The robot's control electronics, 0.8 kg in six boxes, need a tray inside a round housing. Twelve a year.

Datum: x from the rear cap's inner face, y across, z from the tube's axis. The cap has M4 threads at y ±14 and ±38, z −29. Up to x 24 the room is 164 mm in diameter, beyond that 190.5. A plastic ring carries the free end at z −53, with M3 screws from below at (301, ±40); the tray may reach x 305. Plastic runners are bonded round edges 152.4 mm apart.

M3 screws from below hold the boxes at (x, y): (50, 67), (38, −11), (50, −25), (38, −67), (66, ±49), (154, ±49), (218, 35), (182, −35), (294, 64), (242, 20), (294, −11), (242, −65).

On the bench the tray hangs from the cap alone. The air is dry.

Boxes on a flat bed and one upright foot make a folded sheet. 5052-H32 bends without cracking, and laser cutting with one bend suits twelve a year. The laser cuts the holes along with the outline; only the two M3 threads are tapped afterwards.

The sheet is 3.04 mm thick with an equal inside bend radius. The foot stands 34 mm high against the cap, with four 4.5 mm holes. From there a tongue 96 mm wide leads out; at z −53 the 164 mm room is 125 mm across, so it fits. At x 30, past the cap, the bed widens to 152.4 mm and runs to 305.

Hanging from the cap, boxes and bed bend the tongue with about 1.7 N·m. Its modulus is 96 × 3.04² / 6 = 148 mm³, so the stress is 11 MPa.

Box holes are 3.4 mm clearance. The two at the free end are tapped M3, so the ring's screws need no nuts under the boxes.

The part in CadQuery (millimetres):

```python
"""Control tray."""

import cadquery as cq

SIDES = (1, -1)
CLEAR = {3: 3.4, 4: 4.5}
CAP_SPIGOT = 28
TRAY_T, TRAY_LOW, TRAY_L, TRAY_W, TRAY_TONGUE = 3.04, -53, 305, 152.4, 96
TRAY_SCREW_X, TRAY_SCREW_Z = (-38, -14, 14, 38), -29
GUIDE_SCREW = 40
MODULES = {  # along the tray, across it, length, width, height
    "Fuse block": (44, 28, 24, 90, 22), "Logic supply": (44, -46, 24, 54, 18), "Computer": (110, 0, 100, 110, 34), "Flight controller": (200, 0, 48, 82, 20),
    "Ethernet switch": (268, 42, 64, 56, 16), "Video encoder": (268, -38, 64, 66, 22)}


def bend_radius(t):
    return 1.5 * t if t > 4 else t


LAND_L = CAP_SPIGOT + 2


def module_screws(name):
    x, y, length, width = MODULES[name][:4]
    dx, dy = length / 2 - 6, width / 2 - 6
    screws = [(x + k * dx, y + k * dy) for k in SIDES]
    if length > 90:
        screws += [(x + k * dx, y - k * dy) for k in SIDES]
    return screws


TRAY_Z = TRAY_LOW + TRAY_T
TRAY_TOP = TRAY_SCREW_Z + 10
TRAY = [(TRAY_T, TRAY_TOP), (TRAY_T, TRAY_Z), (TRAY_L - 3, TRAY_Z)]  # x runs forward from the rear cap's inner face
GUIDE_SCREWS = [(TRAY_L - 4, k * GUIDE_SCREW) for k in SIDES]

# The folded strip: the foot against the cap and the tongue
strip = (
    cq.Workplane("XZ")
    .polyline(TRAY + [(TRAY_L - 3, TRAY_LOW), (0, TRAY_LOW), (0, TRAY_TOP)])
    .close()
    .extrude(TRAY_TONGUE / 2, both=True)
    .edges(cq.selectors.NearestToPointSelector((TRAY_T, 0, TRAY_Z)))
    .fillet(bend_radius(TRAY_T))
    .edges(cq.selectors.NearestToPointSelector((0, 0, TRAY_LOW)))
    .fillet(bend_radius(TRAY_T) + TRAY_T)
)

land = (
    cq.Workplane("XY", origin=((TRAY_L + LAND_L) / 2, 0, TRAY_LOW))
    .rect(TRAY_L - LAND_L, TRAY_W)
    .extrude(TRAY_T)
    .edges("|Z")
    .fillet(4)
)

foot_holes = (
    cq.Workplane("YZ")
    .pushPoints([(y, TRAY_SCREW_Z) for y in TRAY_SCREW_X])
    .circle(CLEAR[4] / 2)
    .extrude(TRAY_T)
)

floor = cq.Workplane("XY", origin=(0, 0, TRAY_LOW))
module_holes = (
    floor.pushPoints([p for name in MODULES for p in module_screws(name)])
    .circle(CLEAR[3] / 2)
    .extrude(TRAY_T)
)
guide_holes = floor.pushPoints(GUIDE_SCREWS).circle(3 / 2).extrude(TRAY_T)

result = strip.union(land).cut(foot_holes).cut(module_holes).cut(guide_holes)
```
